- Carries an operator's push-button box beside a labelling machine.
- Datum: the line where the plane of the box's back meets the outer face of a steel side plate, at the height of the box's middle. The two faces are square to each other.
- Side plate: two M6 threads, 55 mm forward of the datum, 15 and 55 mm below it.
- Button box: 0.54 kg, 180 wide, 120 high, 75 deep, starting 5 mm out from the side plate. M4 threads in its back at 35 and 155 mm out, 12 and 45 mm below the datum.
- Hand forces: 50 N forward on a button up to 140 mm out; 100 N down on the stop button, 55 mm behind the box's back and 85 mm out.
- Operators brush against it.
- Yearly need: 60.

Two faces at a right angle, each with its own screws, call for an angle bracket: one sheet, one bend.

The leg on the side plate is 72 long, enough for the M6 holes at 55. The other is 175 long and reaches past the outer box screws at 155. A height of 90 covers both screw groups.

Pushing a button bends both legs with 50 N x 140 mm = 7 N m. The weakest place is the line of M6 holes, which leave 77 mm of width: 7,000 / (77 x 3² / 6) = 61 MPa in 3 mm S235. A slap on the stop button twists the long leg with 5.5 N m, about 20 MPa in shear, and the short leg with 100 N x 85 mm = 8.5 N m: 3 x 8,500 / (77 x 3²) = 37 MPa at the M6 holes.

All holes are plain clearance holes, because both neighbours have the threads. The blank is laser-cut, bent once, tumbled so that no edge cuts a hand, and powder coated.

The four free corners are rounded to 5 mm radius in the blank. The long leg's lower one juts out 25 mm below the box, where a square corner could jab or catch an operator, and tumbling only dulls the edges.

The model, in CadQuery:

```python
"""Station hanger. Angle on the side plate; its origin is the outer corner's lower end, 85 below the brief's datum.

x runs forward and y out from the side plate. The constants give places on the machine, where the datum is at (180, 235, 760).
"""

import cadquery as cq

CLEAR = {3: 3.4, 4: 4.5, 5: 5.5, 6: 6.6, 8: 9, 10: 11, 12: 13}


def grid(xs, ys):
    return [(x, y) for x in xs for y in ys]


def shifted(points, to):
    return [(x + to[0], y + to[1]) for x, y in points]


CHEEK_T = 15
STATION_AT = (180, 330, 760)
STATION_BOLTS = grid((-60, 60), (-45, -12))
HANGER_T, HANGER_H, HANGER_Z, HANGER_BOLTS = 3, 90, 675, [(235, 705), (235, 745)]  # x, z
BOX_Y = (-270, 215)
CHEEK_Y = (BOX_Y[0] - 5 - CHEEK_T / 2, BOX_Y[1] + 5 + CHEEK_T / 2)

x, y = STATION_AT[0], CHEEK_Y[1] + CHEEK_T / 2
hanger = (
    cq.Workplane("XY")
    .polyline([(0, 175), (0, 0), (72, 0), (72, HANGER_T), (HANGER_T, HANGER_T), (HANGER_T, 175)])
    .close()
    .extrude(HANGER_H)
    # bent with an inside radius of one thickness
    .edges(cq.selectors.NearestToPointSelector((HANGER_T, HANGER_T, HANGER_H / 2)))
    .fillet(HANGER_T)
    .edges(cq.selectors.NearestToPointSelector((0, 0, HANGER_H / 2)))
    .fillet(2 * HANGER_T)
    .edges("(|X and >Y) or (|Y and >X)")
    .fillet(5)  # free corners, cut in the blank; operators brush against them
)
hanger = (
    hanger.copyWorkplane(cq.Workplane("XZ"))
    .pushPoints(shifted(HANGER_BOLTS, (-x, -HANGER_Z)))
    .circle(CLEAR[6] / 2)
    .cutBlind(-HANGER_T)
    .copyWorkplane(cq.Workplane("YZ"))
    .pushPoints(shifted(STATION_BOLTS, (STATION_AT[1] - y, STATION_AT[2] - HANGER_Z)))
    .circle(CLEAR[4] / 2)
    .cutBlind(HANGER_T)
)

result = hanger
```
